- Lets a lift arm swing on a fixed, ground and chromed shaft of 40 mm diameter. One is needed in each of the arm's two plates.
- Datum: the inner face of the arm plate, on the shaft's axis.
- The plate is 20 mm thick with a machined 48 mm bore.
- A fixed steel boss of 66 mm face diameter stands 3 mm inside the datum.
- A steel washer of 66 mm diameter, bolted to the shaft's end, stands 0.5 mm off the plate's outer face.
- Grease arrives through an 8 mm passage in the plate, at mid-thickness.
- Motion: 50 degrees in all, slow, many times an hour.
- Load on each: about 10 kN when lifting the heaviest tool, and 25 kN standing at the relief pressure. On side slopes the arm also pushes along the shaft with up to 4 kN.
- Dust, water and long gaps between greasing.
- Yearly need: 500.

Slow swinging under high load and doubtful greasing calls for phosphor bronze, turned from tube. Bore and seat are cut in one chucking, so they run true to each other.

The body is 19.8 mm long, just within the 20 mm plate. It is 48.09 mm outside, 0.09 mm tight in its bore. Pressing it in closes the 40.25 mm bore to about 0.17 mm of play, enough for grease and for slight misalignment of the two plates.

Moving load is 10,000 / (40 × 20) = 12.5 MPa, and 31 MPa when standing at relief.

A flange 58 mm across and 2 mm thick sits on the plate's inner face. It fills the 3 mm gap to the boss except for 1 mm, and takes the side thrust at about 3 MPa, provided that it touches first. With the washers only 0.5 mm off, the opposite plate would meet the one on its end of the shaft 0.5 mm sooner, and steel would rub on steel. A flange thick enough to prevent that would leave less than 0.5 mm at each boss, too little for a welded arm. So the shaft's designer is asked for 1.5 mm more at each end, which puts the washers 2 mm off the plates. The flange then touches after 1 mm, and can wear by almost 1 mm before steel meets steel; with the shorter shaft it can't do its work. A 4 mm radial hole at mid-plate meets the grease passage.

CAD program (build123d, mm):

```python
"""Pivot bush."""

from build123d import *

RIGHT = Vector(1, 0, 0)
ARM_T = 20
SHAFT_D = 40
BUSH_WALL = 4


def bores(d, starts, way, depth):
    add([Solid.make_cylinder(d / 2, depth, Plane(at, z_dir=way)) for at in starts], mode=Mode.SUBTRACT)


def turned(profile):
    """Revolves a half section of (diameter, z) about z."""
    revolve(Face(Wire.make_polygon([(d / 2, 0, z) for d, z in profile])), Axis.Z)


def bush_section(shaft):
    """0.09 tight in its seat, which closes the bore to 0.17 of play."""
    bore, seat, end = shaft + 0.25, shaft + 2 * BUSH_WALL + 0.09, ARM_T - 0.2
    return [(bore + 1, -2), (shaft + 18, -2), (shaft + 18, 0), (seat, 0), (seat, end - 1.3), (seat - 1, end), (bore + 1, end), (bore, end - 0.8), (bore, -1.2)]


PIVOT_BUSH = bush_section(SHAFT_D)
section = PIVOT_BUSH

with BuildPart() as bush:
    turned(section)
    bores(4, [(0, 0, ARM_T / 2)], RIGHT, 50)

result = bush.part
```
